A 12 kg robot is picked up with one hand, by a bar on top of a post. Instruments of up to 5 kg get strapped to the same bar. The post is 10 mm thick, stands upright and ends 45 mm above the roof. It has a cross hole for a 4 x 14 mm pin, 3.5 mm below its end, square to the robot's length; the pin slides freely in the post. The bar lies along the robot. Design the bar so that it can't turn or pull off, and so that nothing sharp meets the hand. Loads: 120 N upward when carried, 49 N along the bar when the robot climbs. It lives outdoors in dry weather. Number needed: 60 a year.

The bar has to fill a hand and take the post's end, so I use 14 mm round 6061-T6, 84 mm long. Both ends are rounded to 6 mm on the lathe.

The post enters from below in a 10.1 mm socket, 10.5 mm deep. That leaves 3.5 mm of metal above it and, at the bar's axis, nearly 2 mm on each side. Lower down the sides thin out, and left alone they would end in a sharp edge of about 44 degrees at the socket's mouth, where the fingers lie. So the mouth is rounded to 0.3 mm all the way round. With the post on the socket's floor, its cross hole lies on the bar's axis, where the pin has the most metal round it.

The pin's hole is 3.98 mm, so the pin is tight in the bar. Its 14 mm reach from side to side, but the bar is round, and above and below the pin's flat ends stand about 0.2 mm proud in the grip. Once the pin is in, I have them filed down to the bar's curve; it is unhardened, so a file takes it. It carries the 120 N lift in double shear and stops the bar from turning. Under the bar, about 34 mm stay free above the roof for the fingers.

CAD program (CadQuery, mm):

```python
"""Mast bar. Here it lies along z, and +x is its underside, where the post enters."""

import cadquery as cq

DOWEL_PRESS = 0.02  # off a hole that holds an ISO 2338 dowel
MAST_D = 10
BAR_D = 14
BAR_L = 84
BAR_END_R = 6
BAR_SOCKET, BAR_PIN = 3.5, (4, BAR_D)  # floor of the post's socket past the bar's axis, and the ISO 2338 pin through both, filed to the bar's curve once it is in
SOCKET_EDGE_R = 0.3  # at the socket's mouth, where the fingers lie

socket = (
    cq.Workplane("ZY", origin=(BAR_D / 2, 0, 0))
    .circle((MAST_D + 0.1) / 2)
    .extrude(BAR_D / 2 + BAR_SOCKET)
)
pin_hole = cq.Workplane("XZ").circle((BAR_PIN[0] - DOWEL_PRESS) / 2).extrude(BAR_D, both=True)

bar = (
    cq.Workplane("XY")
    .cylinder(BAR_L, BAR_D / 2)
    .rotate((0, 0, 0), (0, 0, 1), 180)  # keeps the surface's seam away from the socket's mouth
    .edges("%CIRCLE")
    .fillet(BAR_END_R)
    .cut(socket)
    .edges(cq.selectors.NearestToPointSelector((BAR_D / 2, 0, 0)))
    .fillet(SOCKET_EDGE_R)
    .cut(pin_hole)
)

result = bar
```
